The closing spring of a circuit breaker is charged by a cam that lifts a lever, and both the cam and the spring act on this lever through rollers. One design should serve both places, at 20,000 a year.

Each roller turns on a drawn-cup needle bearing, 10 mm outside and 9 mm long, on a 6 mm pin. The lever's two plates stand 14 mm apart. The running surface must lie 7 mm from the pin's axis, since cam and spring cap are laid out for that.

The lower roller runs on a hardened steel cam 6.35 mm wide and carries about 780 N at full charge. The upper one bears on the flat, hardened face of the spring cap with up to 964 N. After standing charged for months, the cam has to start by itself when its latch lets go, so friction must stay low. Both places are greased.

Steel rolls on steel here under a narrow line of contact: 780 N on a 6.35 mm cam is 123 N/mm. That calls for a fully hard ring, so I use bearing steel 100Cr6, hardened through to about 60 HRC. A flat spot, pressed in while the spring stands charged, would hold the cam back.

The ring is 14 mm outside and 13.6 mm long, which leaves 0.2 mm beside each lever plate. The length also gives the spring cap a broad contact and covers the 9 mm bearing completely.

A drawn cup is thin and takes its shape from the bore it is pressed into. The bore is therefore ground, to 9.98 mm, 0.02 mm under the cup, and the 2 mm wall backs it evenly. The outside is ground as well. Before that, the ring is simply drilled, parted off the bar and faced. Chamfers of 0.5 mm on the outer edges keep the ends from scraping the lever.

The part in build123d (millimetres):

```python
"""Cam roller. Runs on needles, so that the cam starts by itself from its latch."""

from build123d import *

def about(middle, width):
    return middle - width / 2, middle + width / 2


TIGHT = 0.02
GAP = 0.2  # play beside each lever plate
LEAD_IN = 0.5
DRIVE_X = 7
ROLLER_R = 7
NEEDLE_D = 10


def barrel(d, zs, mode=Mode.ADD):
    """A length of one diameter on the z axis."""
    with Locations((0, 0, sum(zs) / 2)):
        Cylinder(d / 2, abs(zs[1] - zs[0]), mode=mode)


def end_edges(part):
    ends = part.edges().group_by(Axis.Z)
    return ends[0] + ends[-1]


with BuildPart() as roller:
    barrel(2 * ROLLER_R, about(0, 2 * (DRIVE_X - GAP)))
    chamfer(end_edges(roller), LEAD_IN)
    barrel(NEEDLE_D - TIGHT, about(0, 2 * DRIVE_X), Mode.SUBTRACT)

result = roller.part
```
